- Job: the level of a small mobile robot that carries its computer and holds up the levels above.
- Datum: deck centre; x to the right, y to the rear.
- Below: two side frames with M4 threads at (±134, 0) and (±118.7, ±68.8). Their outer faces stand at x = ±142.5.
- Above: 15 mm square posts with M4 threads at (±108, 48), (±90, -97) and (±30, -136).
- Computer: 170 x 170 mm, standing between the posts.
- Two standard servos (body 20 x 40 mm, screws 10 x 49 mm apart), one at the centre for robots without a computer, one behind the computer. Leads from below also come up here.
- Load: 125 N through the posts, up to 60 N on one. A push on the robot's top can put 120 N on each post at (±30, -136).
- Room: inside a 400 mm circle.
- Indoors; 400 a year.

Everything here is holes in a plane, so I laser it from flat 6061-T6 sheet and need no tool. The outline is a 310 mm disc, which takes in the front posts at y = -136, with flats at x = ±144 just outside the frames' faces.

The front posts are the worst, 111 mm from their nearest frame screws: 120 N x 111 mm on a strip 80 mm wide and 2.66 mm thick gives about 140 MPa, half of yield.

The servo openings are 20.5 x 41 mm, at the centre and at y = 108. The rear one starts at y = 87.5. A computer pushed forward to the front posts ends at about y = 81, so that opening stays free for a servo or for leads. Each opening has a 24 x 4 mm slot on either side. All post and frame holes are 4.5 mm for M4. Five spare holes, three for M4 and two for M3, are left for the owner.

The model, in OpenSCAD:

```openscad
// Computer deck.

$fn = 96;

DECK_T = 2.66;
CLEAR_M3 = 3.4;
CLEAR_M4 = 4.5;

// Each point and its mirror image in x.
function both(points) = [for (p = points, side = [1, -1]) [side * p.x, p.y]];

function grid(x, y) = both([[x, y], [x, -y]]);

DECK_R = 155;
DECK_FLAT = 144;
SHORT_POSTS = both([[108, 48], [90, -97]]);
LONG_POSTS = both([[30, -136]]);
DECK_SERVOS = [[0, 0], [0, 108]];
SPARE_M4 = concat([[0, -110]], both([[20, 142]]));
SPARE_M3 = both([[50, 122]]);

// standard servo
SERVO_OPENING = [20.5, 41];
SERVO_HOLES = [5, 24.5];
SERVO_SLOT_X = 16.5;
SERVO_SLOT = [24, 4];

FRAME_X = 142.5;
FACET_W = 76;
FACET_ANGLE = 25;
FRAME_BOLT_IN = 8.5;

module at(points) {
    for (p = points) translate(p) children();
}

module at_facet(side) {
    translate([0, side * FACET_W / 2])
        rotate(side * FACET_ANGLE)
            translate([0, side * FACET_W / 2])
                children();
}

module at_frame_bolts() {
    for (a = [0, 180], side = [-1, 0, 1])
        rotate(a)
            translate([FRAME_X, 0])
                at_facet(side)
                    translate([-FRAME_BOLT_IN, 0])
                        children();
}

module slot(size) {
    hull()
        for (side = [-1, 1])
            translate([0, side * (size[0] - size[1]) / 2])
                circle(d = size[1]);
}

module servo_cutout() {
    square(SERVO_OPENING, center = true);
    at(grid(SERVO_HOLES[0], SERVO_HOLES[1])) circle(d = CLEAR_M3);
    at(both([[SERVO_SLOT_X, 0]])) slot(SERVO_SLOT);
}

module deck_outline() {
    intersection() {
        circle(DECK_R, $fn = 360);
        square([2 * DECK_FLAT, 3 * DECK_R], center = true);
    }
}

module deck() {
    linear_extrude(DECK_T)
        difference() {
            deck_outline();
            at(DECK_SERVOS) servo_cutout();
            at_frame_bolts() circle(d = CLEAR_M4);
            at(concat(SHORT_POSTS, LONG_POSTS, SPARE_M4)) circle(d = CLEAR_M4);
            at(SPARE_M3) circle(d = CLEAR_M3);
        }
}

deck();
```
